A sliding beam that carries knee pads is locked by a hand-turned M12 rod. The rod passes through the wall of a square steel socket, and its tip enters a hole in the beam. Design the piece that gives the rod its thread.
- Socket: S355 tube, 60 mm square with a 6 mm wall and a 13 mm hole for the rod.
- The beam's top face lies 10 mm below the socket's outer face.
- The rod's thread starts at its shoulder on the beam and is 36 mm long. The rod backs out by 7 mm to free the beam.
- A 40 mm star knob gives about 1.3 kN of thrust.
- The legs can push the beam along with 1,500 N, which the rod's tip takes sideways.
- It stays on the socket for life and is wiped with disinfectant.

A 6 mm wall holds only three and a half turns of M12, too few for a screw that is worked every day and pushed sideways. So I add a round boss, welded on over the hole.

It is 16.5 mm long, about 1.4 diameters of thread. The rod's thread covers all of it in both positions: it reaches 26 mm above the socket's face when tight, and still starts below that face when backed out by 7 mm.

The outside is 30 mm, which leaves 9 mm of wall round the thread and a weld ring wide enough against tipping. The side push acts about 13 mm below the weld, so it tips the boss with some 20 N m, or about 9 MPa in a 3 mm weld.

S355 matches the socket, so the two weld well and can be nickel-plated together. It is turned from bar and tapped, with a small chamfer at each end.

The part in CadQuery (millimetres):

```python
"""Clamp boss."""

import cadquery as cq

SLEEVE_SIDE = 60
STEM_SIDE = 40
PLUNGER_THREAD = 26
BOSS_H = PLUNGER_THREAD + 0.5 - (SLEEVE_SIDE - STEM_SIDE) / 2


def sleeve(d, bore, length, edge=0.5):
    """A plain turned sleeve."""
    return (
        cq.Workplane("XY")
        .circle(d / 2)
        .circle(bore / 2)
        .extrude(length)
        .edges("%CIRCLE")
        .chamfer(edge)
    )


result = sleeve(30, 12, BOSS_H)
```
